A bench cabinet for photographing gels in the dark needs its left wall. x runs from the centre line (left negative), y back from the front, z up from the bench.
- Keeps light out from y = 0 to 332.
- Frames inside it end at x = -201.8, with lower corners of 10 mm radius; above z = 285 they lean 23° inward.
- The floor plate rests on it at z = 17.2, its edge at x = -191.5. M4 foot screws pass at x = -172, y = 20 and 312.
- The right wall's roof sheet ends at x = -83.6, underside z = 562.8, and is joined here.
- Two 38 mm door hinges lie outside, with M3 screws at y = 12.5, z = 71, 93, 237 and 259. Their nuts sit in a 3 mm steel strip inside.
- An overpulled door puts 5.9 N m on each hinge.
- 250 a year.

Floor edge, wall, sloping shoulder and roof edge are one folded profile, so no seam between them can leak light. It is 1.2 mm DC01 steel, laser cut and bent, which needs no tooling of its own at 250 a year. Black powder coat follows welding.

The floor flange is 53 mm wide. It reaches 41.5 mm under the floor plate and takes the foot screws. Its 10 mm inside radius follows the frames' corners and ends 0.3 mm outside the plate's edge, so the plate lies flat.

The short roof flange has its top at 562.8 mm, directly under the other roof sheet. About 13.5 mm of overlap is left for spot welds.

The hinges need the inner strip: 5,900 / (38 x 1.2² / 6) = 647 MPa would fold this sheet alone. The wall has plain 4.5 mm holes there, so the strip's nuts locate the M3 screws even if the strip is welded on slightly out of place.

The part in OpenSCAD (millimetres):

```openscad
// Left wall with its floor flange and a short roof flange, which the right wall's roof laps over.
// Drawn at positive x, then mirrored to the left.

$fn = 96;

sheet = 1.2;
clear4 = 4.5;
half = 203;
bottom = 16;
shoulder = 285;
roof = 564;
depth = 332;
lean = 23;
foot_r = 10;
roof_lap_x = -70;
feet = [for (y = [20, depth - 20]) [172, y]];
gap = 4;
knuckle = 3.5;
door_hinges = [82, 248];
leaf_holes = [-11, 11];
wall_hole = 13;
hinge_y = knuckle - gap;

top = roof - sheet;
end = -roof_lap_x;

function turned(radius, angle) = radius * [cos(angle), sin(angle)];

// Half the width at a height.
function edge_x(height, width = half) = width - max(height - shoulder, 0) * tan(lean);

// Points of an arc from angle a to angle b; a single point if they are equal.
function arc(centre, radius, a, b) =
    let (n = ceil((b - a) * $fn / 360))
    [for (i = [0:n]) centre + turned(radius, a + (b - a) * i / max(n, 1))];

// The section of bent sheet that lies left of a run of [x, y] with left turns;
// inside radius t, or a point's third number.
module folded(t, points) {
    last = len(points) - 1;
    heads = [for (i = [0:last - 1])
        atan2(points[i + 1][1] - points[i][1], points[i + 1][0] - points[i][0])];
    // centre, inside radius, first and last angle
    bends = [for (i = [0:last])
        let (
            p = points[i],
            a = heads[max(i - 1, 0)],
            b = heads[min(i, last - 1)],
            r = len(p) > 2 ? p[2] : t
        )
        [[p[0], p[1]] + turned((r + t) / cos((b - a) / 2), (a + b) / 2 + 90), r, a - 90, b - 90]];
    near = [for (q = bends) each arc(q[0], q[1] + t, q[2], q[3])];
    far = [for (q = bends) each arc(q[0], q[1], q[2], q[3])];
    polygon(concat(near, [for (i = [len(far) - 1:-1:0]) far[i]]));
}

// Holes through the wall that lies on the XY plane.
module pierce(d, places) {
    for (p = places)
        translate([p[0], p[1], 0])
            cylinder(d = d, h = 4, center = true);
}

mirror([1, 0, 0])
difference() {
    translate([0, depth, 0])
        rotate([90, 0, 0])
            linear_extrude(height = depth)
                folded(sheet, [
                    [150, bottom],
                    [half, bottom, foot_r],
                    [half, shoulder],
                    [edge_x(top), top],
                    [end, top]
                ]);

    translate([0, 0, bottom])
        pierce(clear4, feet);

    translate([half, 0, 0])
        rotate([90, 0, 90])
            pierce(clear4, [for (h = door_hinges, z = leaf_holes) [hinge_y + wall_hole, h + z]]);
}
```
